This gear feeds the output gear of a servo and turns on a fixed pin, greased. Measure heights in mm from the end face of the gear below it on the same pin.

- Pin Ø1.19; a bush face closes the space at 3.7.
- Input: 12-tooth pinion, module 0.2, shift +0.4, 5.7 away, face −0.3 to 1.4.
- Output: 29-tooth wheel, module 0.3, shift −0.35, 6.0 away, face 1.5 to 3.55. It can drop 0.1 and overlaps this gear in plan.
- The output's stem, Ø2.5, passes 6.0 away from the pin. Over the last 0.2 under the output wheel it widens evenly to Ø2.9.
- Torque 110 mN m at stall, about 500 rpm. Teeth are 20 degrees.
- Play here shows almost directly at the servo's arm, so keep it small.
- Yearly need: 30,000.

At a 1.65 mm pitch radius, 110 mN m makes 66 N on the pinion's teeth, about 360 MPa over the 2.05 mm in mesh. That calls for case-hardened 16MnCr5.

The centres give 45 teeth on the wheel and 11 on the pinion. The output wheel starts only about 0.4 mm above this gear's own wheel, so a cutter would have no run-out beside it. Moulding both in one from steel powder lets the pinion's teeth run right down to the wheel.

The wheel is 1.1 mm thick, nearly twice what a light stage needs, and still clears the output wheel by 0.15 mm when both float toward each other. Its tips reach 9.24 mm across and pass the stem's Ø2.5 with 0.13 mm. The stem's wider root sets the thickness: when both float toward each other, the wheel's top edge passes it where it is Ø2.6, with 0.08 mm to spare. A wheel 1.2 mm thick would reach up to where it is Ø2.8, and overlap it by 0.02 mm. The full length of 3.55 mm leaves the gear 0.15 mm of float under the bush.

The bore is 1.21 mm, sized before hardening: 0.02 mm over the pin, which is as tight as I dare go with the quench still to come.

The model, in CadQuery:

```python
"""Third gear."""

import math
import cadquery as cq

FINE, COARSE = 0.2, 0.3
PRESSURE_ANGLE, TOOTH_DEPTH = 20, 2.3  # degrees, modules
WHEEL_3 = (FINE, 45, -0.4, 0.01)
PINION_3 = (COARSE, 11, 0.35, 0.01)


def tip_d(gear):
    module, teeth, shift, _ = gear
    return module * (teeth + 2 + 2 * shift)


SLOW_BORE = 1.21
WHEEL_3_T, GEAR_3_L = 1.1, 3.55  # the wheel clears the wider root of the output's stem at both ends of their float
GEAR_CHAMFER = 0.1


def toothed(gear, z=0, angle=PRESSURE_ANGLE):
    """Involute outline with fully rounded roots and a tooth on +X."""
    module, teeth, shift, thinning = gear
    pitch_r, tip_r = module * teeth / 2, tip_d(gear) / 2
    root_r, base_r = tip_r - TOOTH_DEPTH * module, pitch_r * math.cos(math.radians(angle))
    thickness = module * (math.pi / 2 + 2 * shift * math.tan(math.radians(angle))) - thinning

    def roll(r):
        return math.acos(min(base_r / r, 1))

    def half_tooth(r):
        return thickness / (2 * pitch_r) + math.tan(roll(pitch_r)) - roll(pitch_r) - math.tan(roll(r)) + roll(r)

    def polar(r, a):
        return r * math.cos(a), r * math.sin(a)

    def flank(r, side, tooth):
        return polar(r, 2 * math.pi * tooth / teeth + side * half_tooth(r))

    # The flanks end where one arc, tangent to both, reaches the root circle
    foot_r = pitch_r
    for _ in range(12):
        half_gap = math.pi / teeth - half_tooth(foot_r)
        foot_r = (root_r + foot_r * math.sin(half_gap) * math.tan((math.pi / 2 - roll(foot_r) - half_gap) / 2)) / math.cos(half_gap)
    radii = [foot_r + (tip_r - foot_r) * k / 4 for k in range(5)]
    outline = cq.Workplane("XY", origin=(0, 0, z)).moveTo(*flank(foot_r, -1, 0))
    for tooth in range(teeth):
        rise = [flank(r, -1, tooth) for r in radii]
        fall = [flank(r, 1, tooth) for r in reversed(radii)]
        crest = polar(tip_r, 2 * math.pi * tooth / teeth)
        trough = polar(root_r, 2 * math.pi * (tooth + 0.5) / teeth)
        outline = (
            outline.spline(rise[1:], includeCurrent=True)
            .threePointArc(crest, fall[0])
            .spline(fall[1:], includeCurrent=True)
            .threePointArc(trough, flank(foot_r, -1, tooth + 1))
        )
    return outline.close()


result = (
    toothed(WHEEL_3)
    .extrude(WHEEL_3_T)
    .union(toothed(PINION_3, WHEEL_3_T).extrude(GEAR_3_L - WHEEL_3_T))
    .faces(">Z")
    .workplane(origin=(0, 0, 0))
    .cskHole(SLOW_BORE, SLOW_BORE + 2 * GEAR_CHAMFER, 90)
)
```
